On the front of the thigh, a cuff must slide 48 mm up and down a lever while it is pushed or pulled with up to 74 N. Design the guide.

Datum: the slider's tilt pin with the slider at mid-travel; x toward the thigh, z up. The plastic slider is 20 long, 10.9 wide and 4.9 deep, centred on the pin. A tongue 4.6 wide leaves it toward the thigh. The lever's tip, 15 wide with round edges, has a flat about 12 wide at x = -4, with M3 threads at z = ±36.75, for cap screws with heads 5.5 across and 3 high. The cuff's tilt stops are set to meet a face at x = +4.

Sweat, dust and rain get in. 6,000 a year.

The section is the same all along, so it is an extrusion, sawn to 82 mm, drilled twice and anodised against sweat. 6063 is strong enough: pulled at 74 N, each lip carries 37 N over the slider's 20 mm. Even with the load at its edge, 2.4 mm out from the side wall, a 1.4 mm lip sees about 14 MPa.

The C-shaped channel is 14 wide and 8 deep, which fills the space between the lever and the tilt-stop face. Inside it is 11.2 by 5.2 and leaves the slider 0.3 mm of play in width and in depth. The mouth is 6.4 mm: wide enough for the tongue and for the screw heads to go in from the front, narrow enough to hold the slider.

The screws do a second job. Their heads stand in the channel and stop the slider at 36.75 - 2.75 - 10 = 24 mm each way, which gives the 48 mm without separate end stops.

The model, in OpenSCAD:

```openscad
// Pad rail.

$fn = 96;

CLEAR = 3.4;  // M3, ISO 273
RAIL_L = 82;
RAIL_W = 14;
RAIL_D = 8;
RAIL_WALL = 1.4;
RAIL_MOUTH = 6.4;
RAIL_SCREW = 36.75;
RAIL_R = 0.8;
CHANNEL = [RAIL_D - 2 * RAIL_WALL, RAIL_W - 2 * RAIL_WALL];
eps = 0.3;

module rail_section() {
    difference() {
        offset(r = RAIL_R)
            square([RAIL_D - 2 * RAIL_R, RAIL_W - 2 * RAIL_R], center = true);
        square(CHANNEL, center = true);
        translate([0, -RAIL_MOUTH / 2])
            square([RAIL_D, RAIL_MOUTH]);
    }
}

module rail_holes() {
    for (z = [-RAIL_SCREW, RAIL_SCREW])
        translate([RAIL_WALL - RAIL_D / 2 + eps, 0, z])
            rotate([0, -90, 0])
                cylinder(d = CLEAR, h = RAIL_WALL + 2 * eps);
}

difference() {
    linear_extrude(height = RAIL_L, center = true)
        rail_section();
    rail_holes();
}
```
